A small strobe light has to sit on the tapering back of an underwater vehicle so that a boat crew can find it at dusk. Please design its holder; we build one.

The strobe is a 20 mm cylinder lying fore and aft. Call a point on its axis the datum. The plain body runs from 14 mm ahead of it to 26 mm behind. Ahead of that is the lens, which unscrews and must stay free. The datum lies 13 mm off the hull's surface, 8° to port of the top. There the hull has a radius of 135 mm and falls aft at 8.5°, and the strobe's axis follows that slope. The hull's skin is plastic and must not be drilled here. Loads are only water drag at 1 m/s and the odd touch of a rope. Salt water to 30 m.

The holder must join a straight cylinder to a surface curved in two directions, without screws. A printed foot can copy that surface exactly, so I sinter the clip in PA12, then fill and paint it.

It is a closed ring of 25 mm outside and 20.2 mm inside, which leaves a 2.4 mm wall and 0.1 mm round the strobe for adhesive. A 20 × 20 mm foot runs down from it. Its underside is cut to the hull's own shape with a 0.1 mm gap for the glue line, so the whole foot bonds.

The ring is 20 mm long, from 8 mm ahead of the datum to 12 mm behind. That grips half of the plain body and leaves 6 mm between the ring and the lens, which can still be turned.

The model, in CadQuery:

```python
"""Strobe clip, drawn where it sits on the vehicle: X runs aft from the nose, -Y is port, and Z is up from the hull's axis. STROBE places the datum."""

import math
import cadquery as cq

BOND = 0.1  # glue line
BODY_END = 1441
HULL_R = 163
TAIL_SQUARE, TAIL_CUBE = 6.79e-5, 1.332e-7  # Myring tail of 25 degrees
JOINT_X = 1975
DECK_TO = 1750
STROBE_X, STROBE_ROLL, STROBE_RISE, STROBE_D = 1905, 8, 13, 20


def radius(x, inset=0.0):
    """The hull's contour behind the nose, or the contour that lies inset inside it."""
    return HULL_R - TAIL_SQUARE * max(x - BODY_END, 0) ** 2 - TAIL_CUBE * max(x - BODY_END, 0) ** 3 - inset * math.hypot(1, slope(x))


def slope(x):
    return -2 * TAIL_SQUARE * max(x - BODY_END, 0) - 3 * TAIL_CUBE * max(x - BODY_END, 0) ** 2


def hull_body(x0, x1, inset=0.0):
    contour = [(x, radius(x, inset)) for x in (x0 + (x1 - x0) * k / 8 for k in range(9))]
    return (
        cq.Workplane("XY")
        .spline(contour, tangents=[(1, slope(x0)), (1, slope(x1))])
        .lineTo(x1, 0)
        .lineTo(x0, 0)
        .close()
        .revolve(360, (0, 0, 0), (1, 0, 0))
    )


clip = (
    cq.Workplane("YZ", origin=(-8, 0, 0))
    .circle((STROBE_D + 5) / 2)
    .extrude(20)
    .union(cq.Workplane("XY").box(20, 20, 20).translate((2, 0, -10)))
    .cut(cq.Workplane("YZ", origin=(-10, 0, 0)).circle((STROBE_D + 0.2) / 2).extrude(24))
)

clip = (
    clip.rotate((0, 0, 0), (0, 1, 0), -math.degrees(math.atan(slope(STROBE_X))))
    .translate((STROBE_X, 0, radius(STROBE_X) + STROBE_RISE))
    .rotate((0, 0, 0), (1, 0, 0), STROBE_ROLL)
    .cut(hull_body(DECK_TO, JOINT_X, -BOND))
)

result = clip
```
